The rear half of a toy's gearbox carries the whole gear train while a worker loads it from the front. Positions are x from the centre line and z from the floor; depth is from the seam with the cover.

- Three fixed 2 mm gear pins, 22 mm long, at (0, 45), (11, 50.9) and (-8.5, 54.2). Their rear ends are 11.9 mm deep, and the gears reach 9.7, 9.7 and 7.4 mm deep.
- A crank shaft with a 4.2 mm journal at (-5, 69.8), behind a disc that ends 7 mm deep.
- Upright shafts in the seam plane: 3 mm at x = 0 up to z = 34, 2 mm at x = 11 from z = 56 to 134, and 2 mm at x = 0 from z = 127 to 157.
- A motor 15 × 20 × 25 mm, its top at z = 116, x = 0.
- Two brushes touch 7.5 mm slip rings at z = 148.6 to 157.
- A battery bay begins 13 mm deep.
- Four 2.2 × 6.5 mm tapping screws hold the cover, from the front, at (23.4, 56.5), (-24, 60) and (±16, 152).
- A 7.9 mm propeller stem leaves through the top at z = 161, x = 0. The motor's two wires leave through the wall at x = -11, z = 94.5.
- Two 0.5 mm wires to each hand are clipped beside the case at z = 100, x = ±20.6 and ±22.6.
- Gear forces reach 22 N.
- 200,000 a year.

Loading from the front decides the shape: everything has to drop in square to the seam. The case is an open ABS tray with 1.4 mm walls, moulded without slides.

Upright shafts lie in half-round notches across 2 mm ribs, with 0.16 mm of play on the diameter. They go in sideways with their gears already on. More ribs box in the motor's ends.

The gear pins are pressed into bosses with 0.03 mm of interference, so they stand up while the gears are threaded on. The bosses are 3.7 mm across inside, and outside they swell to 5.1 mm and end 12.8 mm deep, 0.2 mm short of the battery bay. The crank's journal runs in a plain bore, which its draft narrows from 4.48 mm to 4.38 mm at the outer face.

Pairs of ribs stop the brushes from turning on their screws. Four bosses stand 1 mm past the seam to locate the cover.

The part in build123d (millimetres):

```python
"""Gearbox case."""

import functools
from collections import namedtuple
from math import atan2, cos, radians, sin, sqrt, tan
from build123d import *

FRONT, REAR = -1, 1
CASE_WALL = 1.4
DRAFT, PIN_DRAFT, SHUT_OFF = 1, 0.6, 3.5  # degrees: walls, bosses and bores, steel on steel
SCREW_L = 6.5
PILOT, CLEAR, BOSS, WELL, TUBE = 1.8, 2.4, 4.4, 4.6, 7.2
SPIGOT, SEAT = 1, 1.3  # a boss enters its tube by SPIGOT; SEAT is the floor under the screw's head
EYE_Z = 130.5
PEDESTAL_SHAFT = 3
STEM_D = 7.9
MODULE = 0.5
PINION = 10
FIRST_WHEEL = 34
SPUR = 40
CRANK_WHEEL = 54
SHAFT = 2
GEAR_HUB = 3.9
END_PLAY = 0.15
NOTCH_PLAY, CAP_RELIEF, LEAD_IN = 0.16, 0.24, 0.4  # the case's notches guide the upright shafts; the cover's are wider, and only hold them down
ABS_GRIP = 0.03
LAY_X = MODULE * (PINION + FIRST_WHEEL) / 2
SPUR_GAP, CRANK_GAP = MODULE * (PINION + SPUR) / 2, MODULE * (PINION + CRANK_WHEEL) / 2
DRIVE_AT = (0, 45)
CROWN_AT = (LAY_X, DRIVE_AT[1] + sqrt(SPUR_GAP**2 - LAY_X**2))
SECOND_X, CRANK_X = -8.5, -5
SECOND_AT = (SECOND_X, DRIVE_AT[1] + sqrt(SPUR_GAP**2 - SECOND_X**2))
CRANK_AT = (CRANK_X, SECOND_AT[1] + sqrt(CRANK_GAP**2 - (CRANK_X - SECOND_X) ** 2))
GEAR_REAR = 9.7
GEAR_FRONT = -7.7
SECOND_REAR = 7.4
CRANK_REAR = 5
PIN_L = 22
PIN_REAR = 11.9
CASE_DEPTH, GEAR_DEPTH, NOSE_DEPTH, NOSE_Z, CASE_TOP, RIB = 11.6, 9.4, 4.6, 19.4, 161, 2
GEAR_ROOM = [(-5, 32.6, 11), (4.9, 32.6, 11), (20.4, 47.2, 8), (20.4, 59, 4), (15.4, 64.5, 2), (15.4, 86, 0), (-21, 86, 15.8), (-21, 48.6, 11)]
TOWER = [(-11.2, 80.8, 0), (15.4, 80.8, 0), (15.4, 112.6, 2), (22, 118.5, 2), (22, 127.6, 2), (16, 133, 2), (16, 139, 2), (13, 142, 2), (13, CASE_TOP, 3), (-13, CASE_TOP, 3), (-13, 142, 2), (-11.2, 140, 2)]
NOSE = [(-4.6, NOSE_Z, 1), (4.6, NOSE_Z, 1), (4.6, 36, 0), (-4.6, 36, 0)]
MOTOR_Z = 116
MOTOR_W = 15
MOTOR_L = 25
MOTOR_BOSS = 6
MOTOR_CAP = 10
TERMINAL_Z = 94.5
NOSE_RIB = 31.8
LOW_RIB = 61.4
TOP_RIB = 127.2
STEM_RIB = 145.4
PIN_BOSS = 3.7  # the case's bosses round the gear pins stand clear of the drive gear's teeth
CASE_SCREWS = [(23.4, 56.5), (-24, 60), (16, 152), (-16, 152)]
MOUNTS, MOUNT_SEAT = [(8, 27), (-8, 27), (18.8, 107), (-14.6, 107)], SPIGOT + SEAT - CASE_DEPTH
RING_D = 7.5
RING_H = 3.4
SPACER_T = 1.6
STEM_FLANGE = 157
RING_ROWS = (STEM_FLANGE - 2 * RING_H - SPACER_T, STEM_FLANGE - RING_H)  # stacked against the flange, a nylon washer between them
CLIP_Z, CLIP_Y, CLIP_SLITS = 100, 2, (20.6, 22.6)  # V-slits that grip the hands' wires
BRUSH_X, BRUSH_T, BRUSH_SET, BRUSH_KEY = 9, 0.15, 0.4, 3.3  # two ribs, BRUSH_KEY apart, hold a brush's tail against turning
BRUSH_Y = RING_D / 2 + BRUSH_T - BRUSH_SET
BRUSH_HOLES = [((0, 0), CLEAR), ((0, 4.2), 1)]
BRUSH_SCREWS = [(s * BRUSH_X, z + RING_H / 2) for s, z in zip((1, -1), RING_ROWS)]
BRUSH_TAILS = [(x, z + x / BRUSH_X * BRUSH_HOLES[1][0][1]) for x, z in BRUSH_SCREWS]
BOARD_Y = -16
BOARD_HOLES = [(-6, -9.5), (6, 9.5)]
BOARD_SCREWS = [(x, EYE_Z + z) for x, z in BOARD_HOLES]
CRANK_HUB = 8
CLUTCH_T = 2
JOURNAL = 4.2
SLIDER_Y = -12
SLIDER_T = 2.4
GUIDE_X = 8
GUIDES = (47.5, 86)
GUIDE_D = 4.6
GUIDE_TOP = SLIDER_Y - SLIDER_T - 0.25


def rect(x0, x1, z0, z1, r=0):
    return [(x0, z0, r), (x1, z0, r), (x1, z1, r), (x0, z1, r)]


def turned(corners, angle, origin=(0, 0)):
    c, s = cos(radians(angle)), sin(radians(angle))
    return [(origin[0] + x * c - z * s, origin[1] + x * s + z * c, r) for x, z, r in corners]


def bends(corners, closed=True):
    """Each corner with the directions into and out of it, and the angle between them."""
    points = [Vector(x, z) for x, z, _ in corners]
    ways = [(b - a).normalized() for a, b in zip(points, points[1:] + points[:1])]
    if not closed:
        ways = ways[:-1] + [ways[-2]]
    for p, a, b, corner in zip(points, [ways[-1] if closed else ways[0]] + ways, ways, corners):
        yield p, a, b, atan2(a.cross(b).Z, a.dot(b)), corner[2]


def inset(corners, by, closed=True):
    """The outline moved inward."""
    moved = []
    for p, a, b, turn, r in bends(corners, closed):
        q = p + Vector(-a.Y - b.Y, a.X + b.X) * (by / (1 + a.dot(b)))
        moved.append((q.X, q.Y, r and max(r - by * (1 if turn > 0 else -1), 0.4)))
    return moved


def spans(corners):
    """The lines and arcs round an outline, as control points with weights."""
    knees = list(bends(corners))
    runs = [r * tan(abs(turn) / 2) for *_, turn, r in knees]
    fits = [min(1, ((knees[k - 1][0] - knees[k][0]).length - 0.2) / max(runs[k - 1] + runs[k], 0.01)) for k in range(len(knees))]
    runs = [run * min(fits[k], fits[(k + 1) % len(knees)]) for k, run in enumerate(runs)]
    out = []
    for k, (p, a, b, turn, _) in enumerate(knees):
        out.append([(knees[k - 1][0] + a * runs[k - 1], 1), (p - a * runs[k], 1)])
        if runs[k]:
            out.append([(p - a * runs[k], 1), (p, cos(turn / 2)), (p + b * runs[k], 1)])
    return out


def face(corners):
    edges = [Edge.make_line(s[0][0], s[1][0]) if len(s) == 2 else Edge.make_tangent_arc(s[0][0], s[1][0] - s[0][0], s[2][0]) for s in spans(corners)]
    flat = Face(Wire(edges))
    return flat if flat.normal_at().Z > 0 else -flat


def block(corners, y0, y1, taper=DRAFT):
    """An outline extruded from y0 to y1; it narrows on the way."""
    if taper < 0:
        return block(inset(corners, abs(y1 - y0) * tan(radians(taper))), y1, y0, -taper)
    way = Vector(0, 0, abs(y1 - y0))
    body = Plane.XZ * (Solid.extrude_taper(face(corners), way, taper) if taper else Solid.extrude(face(corners), way))
    return Pos(0, y0, 0) * (body.mirror(Plane.XZ) if y1 > y0 else body)


def rod(start, way, d, length, taper=0):
    plane = Plane(start, z_dir=way)
    return Solid.make_cone(d / 2, d / 2 - length * tan(radians(taper)), length, plane) if taper else Solid.make_cylinder(d / 2, length, plane)


def post(at, d, y0, y1, taper=PIN_DRAFT):
    """A round along y, of diameter d at y0; it narrows toward y1, or widens if the taper is negative."""
    return rod((at[0], y0, at[1]), (0, y1 - y0, 0), d, abs(y1 - y0), taper)


def funnel(at, d, y, way, lead=LEAD_IN):
    """The lead-in at y of a hole that runs along y in that way."""
    return post(at, d + 2 * lead + 0.4, y - way * 0.2, y + way * (lead + 0.1), 45)


def upright(x, d, z0, z1):
    return rod((x, 0, z0), (0, 0, 1), d, z1 - z0)


def union(first, *rest):
    return first.fuse(*rest).solid()


def beyond(side, y=0):
    """All that lies on that side of y."""
    return Solid.make_box(500, 100, 500, Plane((-250, y if side > 0 else y - 100, -150)))


Form = namedtuple("Form", "side skin room inside cored outside")


def turned_part(*section):
    """A solid of revolution about z, from corners (radius, height, corner radius)."""
    return Solid.revolve(Plane.XZ * face(list(section)), 360, Axis.Z)


def gearbox_bodies(side, wall=0):
    depths = (GEAR_DEPTH if side == FRONT else CASE_DEPTH, CASE_DEPTH, NOSE_DEPTH)
    return [block(inset(corners, wall), 0, side * (depth - wall)) for corners, depth in zip((GEAR_ROOM, TOWER, NOSE), depths)]


def lug(at, width, back, depth):
    """An ear on the gearbox's side that reaches back to its wall."""
    r = width / 2
    return block(turned([(-back, -r, 0), (r, -r, r - 0.2), (r, r, r - 0.2), (-back, r, 0)], 0 if at[0] > 0 else 180, at), 0, depth)


@functools.cache
def gearbox_form(side):
    skin, room, cored, outside = gearbox_bodies(side), gearbox_bodies(side, CASE_WALL), [], []
    rib = lambda x0, x1, z, t=CASE_WALL: block(rect(x0, x1, z, z + t), 0, side * CASE_DEPTH, -PIN_DRAFT)
    motor_foot, relief = MOTOR_Z - MOTOR_L, CAP_RELIEF * (side == FRONT)
    notch = lambda x, d, z0, z1: rod((x, relief / 2, z0), (0, 0, 1), d + NOTCH_PLAY + relief, z1 - z0)
    # Ribs for the upright shafts and the motor, with their notches
    inside = [rib(-5, 5, NOSE_Z + 0.5, RIB), rib(-5, 5, NOSE_RIB, RIB), rib(LAY_X - 2.4, 21, LOW_RIB, RIB), rib(-12, 23, TOP_RIB, RIB), rib(-14, 4.4, STEM_RIB, RIB)]
    inside += [rib(-12, 16, motor_foot - CASE_WALL - END_PLAY), rib(-12, 21, MOTOR_Z + END_PLAY), rib(-12, -MOTOR_W / 2 - END_PLAY, 103), rib(MOTOR_W / 2 + END_PLAY, 16, 103)]
    cored += [notch(0, PEDESTAL_SHAFT, NOSE_Z - 0.2, NOSE_RIB + RIB + 0.5), notch(LAY_X, SHAFT, LOW_RIB - 0.5, TOP_RIB + RIB + 0.5), upright(LAY_X, SHAFT + 1, 80, MOTOR_Z + 2.5)]
    cored += [notch(0, SHAFT, TOP_RIB - 0.5, STEM_RIB + RIB + 0.5), upright(0, MOTOR_CAP + 0.1, motor_foot - 2.5, motor_foot), upright(0, MOTOR_BOSS + 0.1, MOTOR_Z, MOTOR_Z + 2.5)]
    cored.append(turned_part((0, CASE_TOP - 2, 0), (STEM_D / 2 + 0.3, CASE_TOP - 2, 0), (STEM_D / 2 + 0.3, CASE_TOP + 0.1, 0), (0, CASE_TOP + 3, 0)))
    room.append(block(rect(-12, -9, TERMINAL_Z - 1.6, TERMINAL_Z + 1.6), 0, side * 3.8, SHUT_OFF))
    # The gear pins are pressed into the case, and find the cover's bores by their lead-ins
    for at, rear in ((CROWN_AT, GEAR_REAR), (DRIVE_AT, GEAR_REAR), (SECOND_AT, SECOND_REAR)):
        boss, seat, end, fit, lead = (PIN_BOSS, rear + END_PLAY, PIN_REAR, -ABS_GRIP, 0.2) if side == REAR else (GEAR_HUB + 0.4, GEAR_FRONT - END_PLAY, PIN_REAR - PIN_L - 0.4, 0.1, LEAD_IN)
        skin.append(post(at, 5.2, side * 8.5, end + side * 0.9, DRAFT))
        inside.append(post(at, boss, seat, side * CASE_DEPTH, -PIN_DRAFT))
        cored += [post(at, SHAFT + fit, seat - side * 0.1, end, 0), funnel(at, SHAFT + fit, seat, side, lead)]
    if side == REAR:
        skin += [lug(at, 5, 4.8, SCREW_L - 0.3) for at in CASE_SCREWS]
        inside += [post(at, BOSS, -SPIGOT, 1, 0) for at in CASE_SCREWS] + [post(CRANK_AT, JOURNAL + 2.8, CRANK_REAR + CLUTCH_T + END_PLAY, CASE_DEPTH, -PIN_DRAFT)]
        cored += [post(at, PILOT, -SPIGOT - 0.2, SCREW_L - 1.4) for at in CASE_SCREWS]
        cored += [post(CRANK_AT, JOURNAL + 0.28, CRANK_REAR + CLUTCH_T, CASE_DEPTH + 0.2), funnel(CRANK_AT, JOURNAL + 0.28, CRANK_REAR + CLUTCH_T + END_PLAY, REAR, 0.3)]
        for s, wall in ((1, TOWER[1][0]), (-1, -TOWER[0][0])):
            skin.append(block(rect(*sorted((s * (wall - 1), s * (CLIP_SLITS[1] + 1.8))), CLIP_Z - 1, CLIP_Z + 1), 0, 2 * CLIP_Y))
            outside += [block(rect(s * x - 0.13, s * x + 0.13, CLIP_Z - 1.2, CLIP_Z + 1.2), CLIP_Y - 1, 2 * CLIP_Y + 0.2, -5) for x in CLIP_SLITS]
        for x, z in BRUSH_SCREWS:
            s = x / BRUSH_X
            inside.append(block(rect(*sorted((x - s * 2.6, x * 1.4)), *sorted((z - s * BOSS / 2, z + s * 2.7))), BRUSH_Y, CASE_DEPTH, -PIN_DRAFT))
            for near, far in ((-BRUSH_KEY / 2, -BRUSH_KEY / 2 - 1.1), (BRUSH_KEY / 2, BRUSH_KEY)):
                inside.append(block(rect(*sorted((x + s * near, x + s * far)), *sorted((z + s * 2.5, z + s * 5.8))), BRUSH_Y - 0.8, CASE_DEPTH, -PIN_DRAFT))
            cored.append(post((x, z), PILOT, BRUSH_Y - 0.2, CASE_DEPTH - 1))
    else:
        skin += [lug(at, TUBE, 4.8, -SPIGOT - SEAT) for at in CASE_SCREWS] + [lug(at, TUBE + 0.4, 4.2, -CASE_DEPTH) for at in MOUNTS]
        for at in CASE_SCREWS:
            cored += [post(at, BOSS + 0.2, 0.1, -SPIGOT, 0), funnel(at, BOSS + 0.2, 0, FRONT, 0.3), post(at, CLEAR, 0, -SPIGOT - SEAT - 0.2, 0)]
        for at in MOUNTS:
            cored += [post(at, WELL, MOUNT_SEAT, 0.2, -PIN_DRAFT), post(at, CLEAR, MOUNT_SEAT + 0.2, SPIGOT - CASE_DEPTH - 0.2, 0)]
            outside.append(post(at, BOSS + 0.15, SPIGOT - CASE_DEPTH, -CASE_DEPTH - 1, 0))
        inside.append(post(CRANK_AT, CRANK_HUB + 2.8, -6, -GEAR_DEPTH, -DRAFT))
        cored.append(post(CRANK_AT, CRANK_HUB + 0.32, -5.8, -GEAR_DEPTH - 0.2, 0))
        for at in ((GUIDE_X, z) for z in GUIDES):  # on the cover only: steps and posts for the sliding plate that moves the toy's arms and legs
            skin += [post(at, GUIDE_D + 2.4, -8.5, SLIDER_Y + 0.1, 0), post(at, GUIDE_D, SLIDER_Y + 0.3, GUIDE_TOP)]
            outside.append(post(at, PILOT, GUIDE_TOP - 0.2, CASE_WALL - GEAR_DEPTH + 0.6))
        for at in BOARD_SCREWS:
            skin.append(post(at, BOSS + 0.3, -CASE_DEPTH + 0.5, BOARD_Y))
            outside.append(post(at, PILOT, BOARD_Y - 0.2, -CASE_DEPTH + CASE_WALL + 0.2))
        outside += [post(at, 2.4, -CASE_DEPTH + CASE_WALL + 0.2, -CASE_DEPTH - 1, 0) for at in BRUSH_TAILS]
    return Form(side, union(*skin), union(*room), inside, cored, outside)


form = gearbox_form(REAR)

with BuildPart() as shell:
    add(form.skin)
    add(form.room.cut(*form.inside).solids(), mode=Mode.SUBTRACT)
    if proud := [s for boss in form.inside for s in boss.cut(beyond(form.side)).solids()]:
        add(proud)
    add(form.cored + form.outside, mode=Mode.SUBTRACT)

result = shell.part
```
